Lower half of a folding quadcopter's body, on which its tail stands; 300,000 a year. Datum: floor, mid-craft; y forward, mm.

- Seam with the upper half: z 33 at the nose (y 71), 27.8 from y 46 to 13, 12.9 from y −26.5 to −49, 23 at the tail (y −57).
- Upper-half posts with 1.1 pilots end at (±21, 28, 27.8), (±19.3, −40, 5.8) and (±17.5, 54, 27.8). The first four carry arms, each lifting 0.45 N at 69 mm.
- Rear arm roots, z 6 to 12.7, swing 104° between stops.
- Battery: 23 wide, z 5 to 17.3, lower edges bevelled 1.5; enters from the tail. Its barbs, at x ±4.1 to ±6, catch at y −46, down to z 4; the latch's thumb ribs between them, 6.2 wide, reach z 2. The cell needs air.
- Contact board: underside z 10.9, holes (±13.7, 10.6).
- Belly cover: rim z 15, holes (±12.3, 41.5), (0, 20.6).
- Supply and video plugs: go in from below at (−3, 27.6) and (−2.8, 38), once the halves are joined and before the belly cover is on.
- Camera trunnions: 3 diameter, y 57, z 15. The camera tilts 45° down, until its tabs at x ±6 strike this part at y 51.8, z 23.3.
- Lamp lenses, 12 × 3.3, at nose and tail.

Many interfaces in one thin part, at this volume, point to an ABS moulding with 1.2 mm walls. I want a tool that opens straight up and down. The nose and tail walls lean 21.4°, so the lamp windows and the battery door are formed where the mould halves shut off. The rear arm slots open at the seam, and their ends are the stops.

Under each arm post stands a 7 mm pad with a sunk screw, which draws the shell against the post and takes the hinge load. The battery door repeats the pack's bevels with 0.25 mm play, so an inverted pack is refused. The pack slides on two narrow runners between flared side rails. A notch with its edge at y −46.35 catches the barbs, and a 7 mm throat runs from it to the tail. Five slots lie under the cell, but they can't cool it through a closed pack: its floor, 1 mm thick, lies 0.2 mm above them, and only the slit round its latch would let in some air. So I ask the pack's designer for two slots in that floor, 1.6 × 16 mm, at x ±3.6 and y −27 to −11, straight over two of these. Until it has them, the cell doesn't get the air it needs. Two feet, 2 × 8 mm, reach the floor.

The model, in build123d:

```python
"""Lower shell."""

import math
from collections import namedtuple
from functools import cache
from build123d import *

WALL = 1.0
SHELL_WALL = 1.2
SHELL_RIB = 1.1
DRAFT = 1
RIB_DRAFT = 0.6
PILOT_D, PILOT_DEPTH, CLEAR_D, BOSS_D = 1.1, 4.6, 1.6, 3.2
SINK_D, SINK_DEPTH, CUP_D = 3.0, 1.2, 4.9  # counterbore for a screw head and the cup round it
RING_SQUEEZED = 0.8  # friction rings: O-rings of 1 mm cord, squeezed 20%
STOP_PLAY = 0.03
Arm = namedtuple("Arm", "rotor hinge z heading fold outside inside crease stops")
ARM_W = 9.6
ROOT_R, ROOT_BOTTOM, ROOT_TOP = 5.2, 3, 9.7
FRONT = Arm(rotor=(79, 66), hinge=(21, 28), z=25, heading=29.5, fold=-117, outside=(-60, 8), inside=(-56, 12), crease=(-57, -49), stops=(0, 5))
REAR = Arm(rotor=(83, -66), hinge=(19.3, -40), z=3, heading=-17, fold=104, outside=(-57, 14), inside=(-54.3, 12), crease=(-55.5, -49), stops=(33, 16))
END_PLAY = 0.2
PAD_D = 7
FRONT_SILL, REAR_SILL = (a.z + ROOT_BOTTOM - END_PLAY for a in (FRONT, REAR))
FRONT_LINTEL, REAR_LINTEL = (a.z + ROOT_TOP + END_PLAY for a in (FRONT, REAR))
NOSE_Y, TAIL_Y, NOSE_Z, TAIL_Z = 71.5, -57.2, 33, 23
PARTING = [(70.6, NOSE_Z), (46, FRONT_SILL), (13, FRONT_SILL), (-26.5, REAR_LINTEL), (-49, REAR_LINTEL), (-55.3, TAIL_Z)]  # y and z of the seam
HEAD_RIM = [(0, NOSE_Y), (8, NOSE_Y), (14.9, 70.6), (24.9, 56.3), (26.9, 19.8), (20.2, 13)]
CHEEK_RIM = [(0, 65.4), (23.1, 65.4), (24.4, 56.3)]
WAIST_RIM = [(20.3, 13), (19.9, -26.5)]
HIP_RIM = [(19.4, -26.5), (24.2, -32.3), (23.9, -45.2), (20.2, -49)]
TAIL_RIM = [(20.2, -49), (15.5, -55.3), (10.3, TAIL_Y), (0, TAIL_Y)]
END_LEAN = 21.4
BELLY_Z, HULL_Z, TRAY_Z, HULL_STEP_Y, HULL_FRONT_Y, HULL_X = 3.6, 15, 25.6, 16.5, 46.5, 17.6
FOOT_X, FOOT_Y, FOOT_W = 11, (-46, -38), 2
NOSE_SCREW = (17.5, 54)
GUIDES_Y = (-21, -4)  # battery guides, which also locate the upper shell
LAMP_DROP = 3
LENS_SIZE = (12, 3.3)
LENS_PLAY = 0.1
CELL_SIZE = (20, 37, 8)
CELL_Z = 7.5
CELL_SWELL = 0.8
CASE_X, CASE_FRONT_Y, CASE_Z, CASE_PLAY = 11.5, 7, (BELLY_Z + SHELL_WALL + 0.2, CELL_Z + CELL_SIZE[2] + CELL_SWELL), 0.25
CASE_KEY, RUNNER_X = 1.5, (8.4, 9.6)  # the lower edges are bevelled, so the pack enters the door one way up only; it slides on two runners
LATCH_W = 12
BARB_Y = (-46, -39)
THROAT_W = 7
LATCH_PLAY = 0.35
RAIL_X, RAIL_Y, RAIL_TOP, RAIL_FLARE = CASE_X + 0.1, (-30, 5), 8.5, (1.3, 4.5)  # the bay's side rails
CHARGER_Z = 10.9
CONTACT_BOARD_Y = (CASE_FRONT_Y + 0.1, 14)
CONTACT_SCREWS = [(s * 13.7, sum(CONTACT_BOARD_Y) / 2) for s in (1, -1)]
BELLY_SCREWS = [(12.3, 41.5), (-12.3, 41.5), (0, 20.6)]
LEAD_WINDOW = (0, 33.5, 19, 19)  # the supply and video plugs go in through it once the shells are closed
CAMERA_Y = 57
CAMERA_SIZE = (18, 12)
CAMERA_TILT = 45
TRUNNION_D, FORK_X, FORK_T, TAB_X, TAB_SIZE = 3, CAMERA_SIZE[0] / 2 + RING_SQUEEZED, 1.8, 6, (3.4, 2.2, 9.5)
FAR = 150


def sin(degrees):
    return math.sin(math.radians(degrees))


def cos(degrees):
    return math.cos(math.radians(degrees))


def tan(degrees):
    return math.tan(math.radians(degrees))


def polar(radius, degrees, centre=(0, 0)):
    return centre[0] + radius * cos(degrees), centre[1] + radius * sin(degrees)


def outline(points, z, inset=0.0):
    """A closed wire at height z, anticlockwise through corners (x, y) or like a belt round circles (x, y, radius; negative if hollow)."""
    ahead = [*points[1:], points[0]]
    if len(points[0]) == 2:
        normals = [Vector(b[1] - a[1], a[0] - b[0]).normalized() for a, b in zip(points, ahead)]
        return Wire.make_polygon([Vector(*p, z) - (normals[k - 1] + normals[k]) * (inset / (1 + normals[k - 1].dot(normals[k]))) for k, p in enumerate(points)])
    normals = [math.degrees(math.atan2(b[1] - a[1], b[0] - a[0]) - math.acos((a[2] - b[2]) / math.dist(a[:2], b[:2]))) for a, b in zip(points, ahead)]
    edges = []
    for k, (a, b) in enumerate(zip(points, ahead)):
        turn = (normals[k] - normals[k - 1]) % 360 - 360 * (a[2] < 0)
        arc = [(*polar(a[2] - inset, normals[k - 1] + turn * f, a), z) for f in (0, 0.5, 1)]
        edges += [Edge.make_three_point_arc(*arc), Edge.make_line(arc[2], (*polar(b[2] - inset, normals[k], b), z))]
    return Wire(edges)


def tapered(points, z0, z1, draft=DRAFT, inset=0.0, true_at=None):
    """The outline drawn from z0 to z1, narrowing by the draft on the way; it has its size at z0 or at true_at."""
    slope = tan(draft) * math.copysign(1, z1 - z0)
    return Solid.make_loft([outline(points, z, inset + (z - (z0 if true_at is None else true_at)) * slope) for z in (z0, z1)], ruled=True)


def corners(x0, x1, y0, y1, radius=0):
    (x0, x1), (y0, y1) = sorted((x0, x1)), sorted((y0, y1))
    points = [(x0 + radius, y0 + radius), (x1 - radius, y0 + radius), (x1 - radius, y1 - radius), (x0 + radius, y1 - radius)]
    return [(*p, radius) for p in points] if radius else points


def slab(x0, x1, y0, y1, z0, z1):
    return Solid.make_box(abs(x1 - x0), abs(y1 - y0), abs(z1 - z0), Plane((min(x0, x1), min(y0, y1), min(z0, z1))))


def rib(x0, x1, y0, y1, root, tip):
    """A drafted rib that has its size at the tip."""
    return tapered(corners(x0, x1, y0, y1), root, tip, RIB_DRAFT, true_at=tip)


def boss(x, y, d, root, tip, draft=RIB_DRAFT):
    """A drafted round that has its diameter at the tip."""
    plane = Plane((x, y, root), z_dir=(0, 0, tip - root))
    return Solid.make_cone(d / 2 + abs(tip - root) * tan(draft), d / 2, abs(tip - root), plane) if draft else Solid.make_cylinder(d / 2, abs(tip - root), plane)


def pin(x, y, d, z0, z1):
    return boss(x, y, d, z0, z1, draft=0)


def rod(start, way, d, length):
    return Solid.make_cylinder(d / 2, length, Plane(start, z_dir=way))


def profile(points, along):
    """A section drawn out far to both sides: (y, z) along x, or (x, z) along y."""
    spots = [(-FAR, *p) if along == "x" else (p[0], -FAR, p[1]) for p in points]
    return Solid.extrude(Face(Wire.make_polygon(spots)), (2 * FAR, 0, 0) if along == "x" else (0, 2 * FAR, 0))


def level(z, way):
    return Plane((0, 0, z), z_dir=(0, 0, way))


def across(y, way):
    return Plane((0, y, 0), z_dir=(0, way, 0))


def leaning(a, b, lean):
    """The wall through the edge from a to b, which faces left of that way; it leans in by so many degrees going up, or going down if negative."""
    run = Vector(b[0] - a[0], b[1] - a[1])
    along = -sin(lean) * (b[2] - a[2]) / run.length
    way = run.normalized()
    return Plane(a, z_dir=Vector(-way.Y, way.X) * math.sqrt(cos(lean) ** 2 - along**2) + way * along + Vector(0, 0, sin(lean)))


def facets(planes, inset=0.0, mirrored=True):
    """The block behind all the planes, and behind their mirror images left and right."""
    block = slab(-FAR, FAR, -FAR, FAR, -FAR, FAR)
    for plane in planes:
        for s in (1, -1) if mirrored and abs(plane.z_dir.X) > 1e-6 else (1,):
            origin, normal = (Vector(s * v.X, v.Y, v.Z) for v in (plane.origin, plane.z_dir))
            block = block.split(Plane(origin - normal * inset, z_dir=normal), Keep.BOTTOM)
    return block


def both_sides(*solids):
    return [*solids, *(s.mirror(Plane.YZ) for s in solids)]


def united(first, *others):
    return (Part() + [first, *others]).solid()


def common(a, b):
    return Part(list(a.intersect(b).solids()))


def seam(y):
    """The height at which the two shells meet."""
    for (y0, z0), (y1, z1) in zip(PARTING, PARTING[1:]):
        if y1 <= y <= y0:
            return z0 + (z1 - z0) * (y - y0) / (y1 - y0)
    return NOSE_Z if y > 0 else TAIL_Z


def walls(rim, *leans):
    """A wall for each stretch of a rim; the last lean holds for the rest."""
    points = [(x, y, seam(y)) for x, y in rim]
    return [leaning(a, b, leans[min(k, len(leans) - 1)]) for k, (a, b) in enumerate(zip(points, points[1:]))]


@cache
def under_seam():
    return profile([(FAR, NOSE_Z), *PARTING, (-FAR, TAIL_Z), (-FAR, -FAR), (FAR, -FAR)], "x")


@cache
def lower_body(inset=0.0):
    """The lower shell as a solid, carried on above the seam; with an inset, the room in it."""
    top, floor, tail_wall = level(NOSE_Z + 4, 1), level(BELLY_Z, -1), walls(TAIL_RIM[2:], -END_LEAN)[0]
    tray = facets([*walls(HEAD_RIM, -END_LEAN, -END_LEAN, -END_LEAN, -END_LEAN, -3), across(8, -1), level(TRAY_Z, -1), top], inset)
    cheeks = facets([*walls(CHEEK_RIM, -END_LEAN), across(52, -1), level(TRAY_Z, -1), top], inset)
    hull_rim = [(0, HULL_FRONT_Y, TRAY_Z), (HULL_X, HULL_FRONT_Y, TRAY_Z), (HULL_X, 0, TRAY_Z)]
    hull = facets([leaning(*hull_rim[:2], -2), leaning(*hull_rim[1:], -7), across(5, -1), level(HULL_Z, -1), level(FRONT_SILL + 3, 1)], inset)
    step = leaning((0, HULL_STEP_Y, TRAY_Z), (HULL_X, HULL_STEP_Y, TRAY_Z), -3)
    waist = facets([*walls(WAIST_RIM, -3), step, across(-36, -1), floor, top], inset)
    hips = facets([*walls(HIP_RIM, -2), across(-25, 1), tail_wall, Plane((*TAIL_RIM[0], BELLY_Z), z_dir=(1, -1, -0.2)).offset(-1.4), across(-51, -1), floor, level(REAR_LINTEL + 8, 1)], inset)
    tail = facets([*walls(TAIL_RIM, -8, -15, -END_LEAN), Plane((HIP_RIM[-1][0] + 1, 0, 0), z_dir=(1, 0, 0)), across(-42, 1), floor, level(TAIL_Z + 4, 1)], inset)
    return united(tray, cheeks, hull, waist, hips, tail)


def hinge_of(arm):
    """The hinge in the right-hand arm's own frame."""
    x, y = arm.hinge[0] - arm.rotor[0], arm.hinge[1] - arm.rotor[1]
    return x * cos(arm.heading) + y * sin(arm.heading), y * cos(arm.heading) - x * sin(arm.heading)


def crank(arm):
    """The side of a right-hand arm toward which its root curves, and toward which it folds."""
    return math.copysign(1, arm.fold)


def arm_plan(arm):
    s, (out_x, out_r), (in_x, in_r) = crank(arm), arm.outside, arm.inside
    bends = [(in_x, s * (ARM_W / 2 + in_r), -in_r), (*hinge_of(arm), ROOT_R), (out_x, s * (out_r - ARM_W / 2), out_r)]
    return [(0, 0, ARM_W / 2), *(bends if s > 0 else bends[::-1])]


def arm_slot(arm):
    """The opening in which a right-hand arm swings; its two ends are the stops."""
    s, plan, lines = crank(arm), arm_plan(arm), []
    inside, outside = (plan[1], plan[3]) if s > 0 else (plan[3], plan[1])
    for (x, y, r), normal, swing in ((outside, -s * (90 + arm.stops[0]), 0), (inside, s * (90 - arm.stops[1]), arm.fold)):
        touch = Vector(*polar(r - ROOT_BOTTOM * tan(DRAFT) + STOP_PLAY, normal, (x, y))) - Vector(*hinge_of(arm))
        way = Vector(*polar(1, normal - math.copysign(90, normal)))
        lines.append([(touch + way * k).rotate(Axis.Z, arm.heading + swing) + Vector(*arm.hinge) for k in (-3.5, 12)])
    middle = [Vector(*polar(26, arm.heading + arm.fold * f, arm.hinge)) for f in (0.2, 0.7)]
    points = [(p.X, p.Y) for p in (Vector(*arm.hinge), *lines[0], *middle, *lines[1][::-1])][:: int(s)]
    if arm is FRONT:
        return tapered(points, FRONT_SILL - 4, FRONT_LINTEL, true_at=FRONT_SILL + END_PLAY)
    return tapered(points, REAR_LINTEL + 4, REAR_SILL, true_at=REAR_SILL + END_PLAY)


def lamp_plane(end):
    """The middle of a lens on the lower shell's outer face, z pointing in; end is 1 at the nose and -1 at the tail."""
    y, z = (NOSE_Y, NOSE_Z) if end > 0 else (TAIL_Y, TAIL_Z)
    return Plane((0, y - end * LAMP_DROP * sin(END_LEAN), z - LAMP_DROP * cos(END_LEAN)), x_dir=(end, 0, 0), z_dir=(0, -end * cos(END_LEAN), sin(END_LEAN)))


def lamp_window(end):
    w, h = (size / 2 + LENS_PLAY for size in LENS_SIZE)
    return lamp_plane(end) * slab(-w, w, -h, h, -0.5, SHELL_WALL + 0.5)


def tail_y(z, inset=0.0):
    """The lower shell's sloping tail wall, with which the battery ends flush."""
    return TAIL_Y + (TAIL_Z - z) * tan(END_LEAN) + inset / cos(END_LEAN)


def case_bevel():
    """The plane of the pack's lower right edge."""
    return Plane((CASE_X - CASE_KEY, 0, CASE_Z[0]), z_dir=(1, 0, -1))


def battery_door():
    opening = slab(-CASE_X - CASE_PLAY, CASE_X + CASE_PLAY, TAIL_Y - 1, tail_y(BELLY_Z, 3), BELLY_Z + SHELL_WALL, CASE_Z[1] + WALL + CASE_PLAY)
    return common(opening, facets([case_bevel().offset(CASE_PLAY)])).solid()


def camera_stop():
    """Where the tip of the camera's tab gets to when the camera looks down."""
    _, high, long = TAB_SIZE
    return CAMERA_Y - long * cos(CAMERA_TILT) + high * sin(CAMERA_TILT), HULL_Z + long * sin(CAMERA_TILT) + high * cos(CAMERA_TILT)


@cache
def make_lower_shell():
    floor = BELLY_Z + SHELL_WALL
    with BuildPart() as shell:
        add(lower_body())
        add(lower_body(SHELL_WALL), mode=Mode.SUBTRACT)
        add(under_seam(), mode=Mode.INTERSECT)
        add([*both_sides(arm_slot(REAR)), battery_door(), lamp_window(1), lamp_window(-1)], mode=Mode.SUBTRACT)
        # Pads under the arm roots and the nose bosses, with sunk screws
        pads = [(*FRONT.hinge, TRAY_Z, FRONT_SILL, PAD_D), (*REAR.hinge, BELLY_Z, REAR_SILL, PAD_D), (*NOSE_SCREW, TRAY_Z, FRONT_SILL, CUP_D)]
        add(both_sides(*(boss(x, y, d, under + WALL / 2, top) for x, y, under, top, d in pads)))
        add(both_sides(*(hole for x, y, under, top, _ in pads for hole in (pin(x, y, SINK_D, under, under + SINK_DEPTH), pin(x, y, CLEAR_D, under, top)))), mode=Mode.SUBTRACT)
        # Battery guides, which stand above the seam inside the upper shell's skirt
        for y in GUIDES_Y:
            guide = rib(CASE_X + CASE_PLAY, WAIST_RIM[0][0], y - SHELL_RIB / 2, y + SHELL_RIB / 2, floor - WALL / 2, seam(y) + 1.5)
            add(both_sides(common(guide, common(lower_body(WALL / 2), under_seam().moved(Pos(Z=-0.2))) + common(lower_body(SHELL_WALL + 0.35), slab(0, FAR, -FAR, FAR, 0, FAR)))))
        # Flared rails lead the battery onto its contacts
        inner = [(RAIL_X, RAIL_Y[1]), (RAIL_X, RAIL_Y[0]), (RAIL_X + RAIL_FLARE[0], RAIL_Y[0] - RAIL_FLARE[1])]
        add(both_sides(tapered([*inner, *((x + SHELL_RIB + 0.1, y) for x, y in inner[::-1])], floor, RAIL_TOP, RIB_DRAFT, true_at=RAIL_TOP)))
        add(both_sides(slab(*RUNNER_X, tail_y(BELLY_Z, 3), RAIL_Y[1], floor, CASE_Z[0] - STOP_PLAY)))
        # Bosses for the contact board and the belly cover
        add([boss(x, y, BOSS_D, floor, CHARGER_Z) for x, y in CONTACT_SCREWS] + [boss(x, y, BOSS_D, HULL_Z + SHELL_WALL, HULL_Z + PILOT_DEPTH + WALL) for x, y in BELLY_SCREWS])
        add([pin(x, y, PILOT_D, CHARGER_Z, CHARGER_Z - PILOT_DEPTH) for x, y in CONTACT_SCREWS] + [pin(x, y, PILOT_D, HULL_Z, HULL_Z + PILOT_DEPTH) for x, y in BELLY_SCREWS], mode=Mode.SUBTRACT)
        # Feet, the upper halves of the camera's bearings, and its stops
        stop_y, stop_z = camera_stop()
        add(both_sides(tapered(corners(FOOT_X - FOOT_W / 2, FOOT_X + FOOT_W / 2, *FOOT_Y, 0.8), BELLY_Z, 0, 4, true_at=0),
                       rib(FORK_X, FORK_X + FORK_T, CAMERA_Y - 4, CAMERA_Y + 4, TRAY_Z, HULL_Z),
                       rib(TAB_X - SHELL_RIB, TAB_X + SHELL_RIB, HULL_FRONT_Y - WALL / 2, stop_y + 1, TRAY_Z, stop_z + STOP_PLAY)))
        add(rod((-HULL_X, CAMERA_Y, HULL_Z), (1, 0, 0), TRUNNION_D + 0.2, 2 * HULL_X), mode=Mode.SUBTRACT)
        # Vents under the cell, the latch's notch, and the window for the plugs
        with BuildSketch(Plane.XY.offset(BELLY_Z)):
            with Locations((0, -20)), GridLocations(3.6, 0, 5, 1):
                SlotOverall(18, 1.6, rotation=90)
            add(Face(outline(corners(-LATCH_W / 2 - 0.5, LATCH_W / 2 + 0.5, BARB_Y[0] - LATCH_PLAY, BARB_Y[1]), 0)))
            with Locations((0, BARB_Y[1])):
                Ellipse(LATCH_W / 2 + 0.5, 3)
            add(Face(outline(corners(-THROAT_W / 2, THROAT_W / 2, TAIL_Y, BARB_Y[0]), 0)))
        extrude(amount=SHELL_WALL, mode=Mode.SUBTRACT)
        with BuildSketch(Plane.XY.offset(HULL_Z)):
            with Locations(LEAD_WINDOW[:2]):
                RectangleRounded(*LEAD_WINDOW[2:], 1.5)
        extrude(amount=SHELL_WALL, mode=Mode.SUBTRACT)
    return shell.part


result = make_lower_shell()
```
